We need the body that tilts between the two fork halves of a robot wrist and holds the turning tool flange. The datum is where tilt axis y meets tool axis x.

Along x sit two flange bearings, Ø30 × 7, at x = −23 to −30 and −67 to −74. At y = +37 a crown wheel mounts with four M5 on Ø38, round a Ø15 pin pressed in 10.5 mm; its teeth start at Ø60. From the other side, face at y = −30, enter a Ø42 × 7 bearing with a 0.5 mm shim, and a Ø19 × 5 bearing at y = 21–26. Two mitre gears, Ø38.8 over the tips, mesh at the centre and go in after machining. A screw on x is tightened from behind, through a hole that an M12 × 1.5 plug with a Ø17 × 3 head then closes.

The fork's faces stand at y = ±19.5, inside radius 51.5; within radius 41.5 the fork is open as far as y = ±43. A face seal, Ø92 outside and 2.25 mm high when fitted, runs on each. The crown wheel brings up to 30 N m. Grease filled; 1,000 a year.

The body hangs at the far end of the arm, so it is aluminium A356. Sand casting on one core forms the gear room.

A Ø98 drum, machined 38 mm wide, leaves 0.5 mm to each fork face. Seal grooves 1.75 mm deep then give the 2.25 mm height. About 2.2 mm of wall is left where these grooves pass over the flange bore.

Both flange bearings sit in one straight Ø30 bore, 53 mm deep, against circlips, so a single cut aligns them. A Ø39.5 bore from the −y side lets the 38.8 mm mitre gears in and runs on to the small bearing's seat. The hub under the crown wheel narrows to about Ø53, inside its teeth.

Behind the drum an M12 × 1.5 hole on the tool axis lets a key reach the screw, and serves as grease filler. A dimple and a notch mark zero.

CAD program (OpenSCAD, mm):

```openscad
/* Tilt body. */

$fn = 96;
FINE = 192;  // facets of the large radii
eps = 0.01;

DRAFT = 2;
LEAD_IN = 0.5;  // chamfer on seats, spigots and shaft ends
RING_SLIP = 0.005;
SHIM = 0.5;
DRILL_POINT = 140;
JIG_POINT = 118;
BORE_CLIP = [31.4, 1.2];  // DIN 472 groove, thickness

// Rotations that point z out of the metal
PLUS_X = [0, 90, 0];
MINUS_X = [0, -90, 0];
PLUS_Y = [-90, 0, 0];
MINUS_Y = [90, 0, 0];

// What a k5 or m5 journal or a P7 seat of this size grips its bearing by.
function ring_grip(d) = max(0.01, round(3 * sqrt(d)) / 1000);
function seat_of(bearing) = bearing[1] - ring_grip(bearing[1]);
// An H6 seat.
function sliding_seat(bearing) = bearing[1] + RING_SLIP;

FORK_SLOT = 19.5;
CROWN_FACE = 37;
CROWN_BOLTS = 38;
TILT_BEARING = [15, 28, 7];
IDLER_BEARING = [30, 42, 7];
PILOT_BEARING = [10, 19, 5];
FLANGE_BEARING = [17, 30, 7];
MITRE_SEAT = 23;
MITRE_ROOM = 28;
IDLER_HUB = MITRE_SEAT + IDLER_BEARING[2];
PILOT_SEAT = 21;
DRUM_RADIUS = 49;
DRUM_HALF = 19;
DRUM_HUB = 28;
NOSE_END = -74;
SLOT_STOCK = 2;
HUB_FILLET = 2;
SEAL_TRACK = 88;
SEAL_GROOVE = 3.969;
SEAL_HEIGHT = 2.25;
DRUM_SINK = [18, 4];  // under this plug a key reaches the flange's screw, and the mitre gears are greased
FLANGE_INNER = MITRE_SEAT + FLANGE_BEARING[2];  // its bearings stand back to back on two circlips
FLANGE_OUTER = -NOSE_END - FLANGE_BEARING[2];

// The solid that a profile of [radius, height] sweeps about z.
module spun(profile) {
    rotate_extrude() polygon(profile);
}

// The cutters start at z = 0 and go down.
module seat(d, depth) {
    r = d / 2;
    spun([[0, eps], [r + LEAD_IN + eps, eps], [r, -LEAD_IN], [r, -depth], [0, -depth]]);
}

module pocket(d, depth) {
    translate([0, 0, -depth]) cylinder(d = d, h = depth + eps);
}

module clip_groove() {
    thick = BORE_CLIP[1] + 0.1;
    translate([0, 0, -thick]) cylinder(d = BORE_CLIP[0], h = thick);
}

module ream(d, depth) {
    r = d / 2;
    drill = round(2 * d - 0.8) / 4;
    deep = depth + 1;
    spun([[0, eps], [r + LEAD_IN + eps, eps], [r, -LEAD_IN], [r, -depth],
          [drill, -depth], [drill, -deep], [0, -deep - drill / tan(DRILL_POINT / 2)]]);
}

module tap(d, depth, pitch) {
    r = d / 2;
    drill = round(10 * (d - pitch + 0.01)) / 20;
    deep = depth + 2 * pitch;
    spun([[0, eps], [r, eps], [r, -depth],
          [drill, -depth], [drill, -deep], [0, -deep - drill / tan(DRILL_POINT / 2)]]);
}

// One of two dimples that stand in line when their axis is at zero.
module zero_mark(d = 3, depth = 1.5) {
    r = d / 2;
    spun([[0, eps], [r, eps], [r, -depth], [0, -depth - r / tan(JIG_POINT / 2)]]);
}

module ring(d, depth, width) {
    rotate_extrude($fn = FINE)
        translate([(d - width) / 2, -depth]) square([width, depth + eps]);
}

// Outline of one side, from the drum's rim over the hollow fillet to the hub's end.
function flank(hub) =
    let (face = DRUM_HALF + SLOT_STOCK,
         y = face + HUB_FILLET,
         x = DRUM_HUB - y * tan(DRAFT) + HUB_FILLET / cos(DRAFT))
    concat(
        [[DRUM_RADIUS - face * tan(DRAFT), face]],
        [for (i = [0:11]) let (a = 270 - i * (90 - DRAFT) / 11)
            [x + HUB_FILLET * cos(a), y + HUB_FILLET * sin(a)]],
        [[DRUM_HUB - hub * tan(DRAFT), hub], [0, hub]]
    );

module drum() {
    idler = flank(IDLER_HUB);
    rotate(PLUS_Y) rotate_extrude($fn = FINE)
        polygon(concat(
            [for (i = [len(idler) - 1:-1:0]) [idler[i][0], -idler[i][1]]],
            [[DRUM_RADIUS, 0]],
            flank(CROWN_FACE)
        ));
}

// Open to the idler's hub
module mitre_room() {
    rotate(PLUS_Y) rotate_extrude($fn = FINE) {
        intersection() {
            circle(MITRE_ROOM);
            translate([0, -MITRE_ROOM]) square([MITRE_ROOM, MITRE_ROOM + PILOT_SEAT - 3]);
        }
        translate([0, -IDLER_HUB - eps]) square([18, IDLER_HUB + eps]);
    }
}

module tilt_body_casting() {
    difference() {
        union() {
            drum();
            rotate(PLUS_X)
                spun([[0, NOSE_END], [23, NOSE_END], [18.5, -62], [18.5, -30], [0, -30]]);
        }
        mitre_room();
    }
}

module tilt_cuts() {
    // crown
    translate([0, CROWN_FACE, 0]) rotate(PLUS_Y) {
        ream(TILT_BEARING[0], 10.5);
        for (a = [45:90:315])
            rotate(a) translate([CROWN_BOLTS / 2, 0, 0]) tap(5, 12.5, 0.8);
    }

    // idler and pilot bearings
    translate([0, -IDLER_HUB, 0]) rotate(MINUS_Y)
        seat(sliding_seat(IDLER_BEARING), IDLER_BEARING[2] + SHIM);
    translate([0, SHIM - MITRE_SEAT, 0]) rotate(MINUS_Y)
        pocket(39.5, MITRE_SEAT - SHIM + PILOT_SEAT);
    translate([0, PILOT_SEAT, 0]) rotate(MINUS_Y)
        seat(seat_of(PILOT_BEARING), PILOT_BEARING[2]);

    // drum faces and seal grooves
    for (way = [PLUS_Y, MINUS_Y]) rotate(way) {
        translate([0, 0, DRUM_HALF + SLOT_STOCK]) ring(SEAL_TRACK, SLOT_STOCK, 26);
        translate([0, 0, DRUM_HALF])
            ring(SEAL_TRACK, SEAL_HEIGHT - FORK_SLOT + DRUM_HALF, SEAL_GROOVE);
    }

    // flange bearings
    translate([NOSE_END, 0, 0]) rotate(MINUS_X)
        seat(seat_of(FLANGE_BEARING), 2 - NOSE_END - MITRE_SEAT);
    for (level = [-FLANGE_OUTER, -FLANGE_INNER - 1.3])
        translate([level, 0, 0]) rotate(MINUS_X) clip_groove();

    // plug
    translate([DRUM_RADIUS, 0, 0]) rotate(PLUS_X) pocket(DRUM_SINK[0], DRUM_SINK[1]);
    translate([DRUM_RADIUS - DRUM_SINK[1], 0, 0]) rotate(PLUS_X) tap(12, 21, 1.5);
}

// The flange's dimple stands at this notch when axis 6 is at zero
module flange_mark(d = 5, depth = 1.5) {
    translate([NOSE_END + depth, 0, 0]) rotate(MINUS_X)
        linear_extrude(depth + 0.1) hull()
            for (z = [-22, -26]) translate([z, 0]) circle(d = d);
}

difference() {
    tilt_body_casting();
    tilt_cuts();
    translate([0, DRUM_HALF - 8, DRUM_RADIUS]) zero_mark();
    flange_mark();
}
```
